A drone's arm tubes sit in clamped aluminium sockets. At each of 18 joints per machine, one small part must fix the tube's angle to within a quarter of a degree and its depth, while the clamp carries the bending.

The socket is 33 mm across two flats. A 4.05 mm hole runs from flat to flat, square through the axis, and also through both walls of the tube, which is 30 mm outside and 28 mm inside. An M3 screw passes along this hole, with its head on one flat and a nut on the other. They must bear on the socket itself.

Power leads lie in the tube and rub against whatever crosses it. If the clamp slips, the part takes 50 N along the tube. Damp and spray get in. Allow for 3,600 a year.

A bare M3 screw would rattle in a 4.05 mm hole, and its thread would saw at the leads. A smooth tube slipped over it cures both.

It is 4 mm outside with a 0.4 mm wall, so the screw passes its 3.2 mm bore. In the socket and in the tube it has 0.025 mm of play each way. Together that is 0.05 mm at about 15 mm radius, or 0.2°, inside the quarter degree.

The length is 32.8 mm, 0.2 mm less than the socket's width, so head and nut press on the flats and not on the sleeve.

Precision tube in 304 stainless comes with the right diameter and resists the damp. It only needs sawing and tumbling, and the tumbling takes the burrs off before the leads meet it. If the clamp slips, 50 N over two sections of 4.5 mm² is under 6 MPa.

The part in OpenSCAD (millimetres):

```openscad
// Bolt sleeve.

$fn = 96;

DOWEL_D = 4;
DOWEL_WALL = 0.4;
DOWEL_L = 32.8;

eps = 0.01;

module tube(d, wall, length) {
    difference() {
        cylinder(d = d, h = length);
        translate([0, 0, -eps])
            cylinder(r = d / 2 - wall, h = length + 2 * eps);
    }
}

tube(DOWEL_D, DOWEL_WALL, DOWEL_L);
```
